- Carries a spray nozzle at the lower end of a drone's hanging rod, and keeps the hose on the nozzle.
- Datum: the nozzle's upper shoulder; heights go up from it.
- Nozzle: M10 x 1 stem, 11.6 mm high; above it a hose barb, 6 mm at its widest at 20 mm, tip at 24 mm.
- Hose: 8 mm outside, 5 mm bore, comes down inside the rod; 0.35 MPa.
- Rod: 16 mm outside, 1 mm wall; its end stands at 24 mm. It must come off for service.
- Below the shoulder the nozzle is 18 mm across and needs a spanner, on flats 15 mm apart directly under the shoulder.
- Knocks from crops; water-based chemicals.
- 800 a year.

The holder also does a hose clip's job, as a union nut. It screws onto the nozzle's M10 x 1 stem, and its 8.2 mm bore closes round the hose on the barb. Stretched over the 6 mm barb, the hose's 1.5 mm walls thin to 1.3 mm and would need about 8.7 mm, so they are squeezed.

Everything is round about one axis: it is turned from 6061-T6 bar, 38 mm long. The lower neck is 13 mm across, slim enough to leave the nozzle's spanner free. A chamfer leads up to a 21 mm cup.

The cup takes 14 mm of the rod in a 16.1 mm bore with a lead-in at its mouth. Its wall of about 2.5 mm holds some five turns of an M2.5 lock screw, which presses on the rod and is slackened to take it off.

The model, in CadQuery:

```python
"""Nozzle holder. The nozzle's upper shoulder is at z = -15, so a height in the brief is z + 15."""

import cadquery as cq

BOND = 0.1  # play of a bonded, clamped or screwed tube seat
ROD_D = 16
ROD_GRIP = 14
ROD_FITTING_D = 21
HOLDER_L, HOLDER_NECK_D, SET_SCREW_IN, SET_SCREW = 23, 13, 5.5, (2.5, 8)
NOZZLE_NECK = -15
STEM_THREAD = 10
STEM_TOP = -3.4
HOSE_GRIP_D = 8.2

ROD_SEAT_R, ROD_FITTING_R = (ROD_D + BOND) / 2, ROD_FITTING_D / 2
STEM_R, STEM_TAPPED, STEM_DRILLED = STEM_THREAD / 2, STEM_TOP + 2, STEM_TOP + 4
HOLDER_NECK = [(HOLDER_NECK_D / 2, NOZZLE_NECK), (HOLDER_NECK_D / 2, 0), (ROD_FITTING_R - 2, 0), (ROD_FITTING_R, 2)]
HOLDER_CUP = [(ROD_FITTING_R, HOLDER_L - 0.5), (ROD_FITTING_R - 0.5, HOLDER_L), (ROD_SEAT_R + 0.4, HOLDER_L), (ROD_SEAT_R, HOLDER_L - 0.4), (ROD_SEAT_R, HOLDER_L - ROD_GRIP)]
HOLDER_BORE = [(HOSE_GRIP_D / 2, HOLDER_L - ROD_GRIP), (HOSE_GRIP_D / 2, STEM_DRILLED + 0.24), (STEM_R - 0.5, STEM_DRILLED), (STEM_R - 0.5, STEM_TAPPED), (STEM_R, STEM_TAPPED), (STEM_R, NOZZLE_NECK)]

holder = (
    cq.Workplane("XZ")
    .polyline(HOLDER_NECK + HOLDER_CUP + HOLDER_BORE)
    .close()
    .revolve(360, (0, 0, 0), (0, 1, 0))
)
set_screw = (
    cq.Workplane("YZ", origin=(0, 0, HOLDER_L - SET_SCREW_IN))
    .circle(SET_SCREW[0] / 2)
    .extrude(-ROD_FITTING_D)
)

result = holder.cut(set_screw)
```
